The metal shell of a desk cube must be tied to the electronics' ground, so that static from a hand drains away. No wire can be plugged in once the cube is shut. One per cube, 3,000 a year.

In mm, from the axis of a board screw, with y to the rear and z up from the board's top face:
- A 2.2 tapping screw with a 4.2 head can clamp the part to bare copper.
- The shell's roof, bare inside, lies 8.5 above the board at y 17.
- The board slides in from the rear, 1.3 below its place, and is then lifted.
- The part must touch the roof when the cube is shut, and must not catch on the way in.

A sprung strip makes the contact by itself when the board is lifted. Phosphor bronze springs and conducts well. It is laser cut from 0.2 mm strip, 5 mm wide, bent and nickel plated against corrosion on the aluminium.

A flat foot with a 2.5 mm hole lies under the screw. From it the leaf rises at 39° for 14 mm, then turns over a rounded crown into a short tail that points down. The leaf trails as the board slides in, and crown and tail have no edge to catch. With the board 1.3 mm low, it passes clear of the roof.

The crown stands 9.5 mm high, so it overlaps the roof by 1.0 mm. At roughly 0.4 N/mm it presses with about 0.4 N; on the way in it still passes 0.3 mm below the roof. The first bend is the weak point, for 1° too flat lowers the crown by 0.2 mm. At 39° that leaves an overlap of 0.8 mm. A leaf at 35° would overlap by only about 0.1 mm, and the same error would make it miss the roof. Contact must be measured on the first cubes, and the first bend made steeper if it fails.

The part in build123d (millimetres):

```python
"""Ground finger. It lies under a screw of the audio board, and springs against the bare inside of the roof."""

from build123d import *

SCREW_HOLE = 2.5
FINGER_T, FINGER_W, FINGER_R, FINGER_ANGLE = 0.2, 5, 1, 39  # the ground finger; its angle makes the crown overlap the roof by 1 mm
FINGER_FOOT, FINGER_L, FINGER_TAIL = 4, 14, 3

middle = FINGER_T / 2
with BuildPart() as finger:
    with BuildSketch(Plane.YZ):
        with BuildLine():
            foot = Line((-FINGER_W / 2, middle), (FINGER_FOOT, middle))
            heel = JernArc(foot @ 1, foot % 1, FINGER_R + middle, FINGER_ANGLE)
            leaf = PolarLine(heel @ 1, FINGER_L, FINGER_ANGLE)
            crown = JernArc(leaf @ 1, leaf % 1, FINGER_R + middle, -2 * FINGER_ANGLE)
            PolarLine(crown @ 1, FINGER_TAIL, -FINGER_ANGLE)
        trace(line_width=FINGER_T)
    extrude(amount=FINGER_W / 2, both=True)
    corners = finger.edges().filter_by(lambda e: e.length < 2 * FINGER_T).sort_by(Axis.Y)
    fillet(corners[:2] + corners[-2:], FINGER_R)
    Hole(SCREW_HOLE / 2)

result = finger.part
```
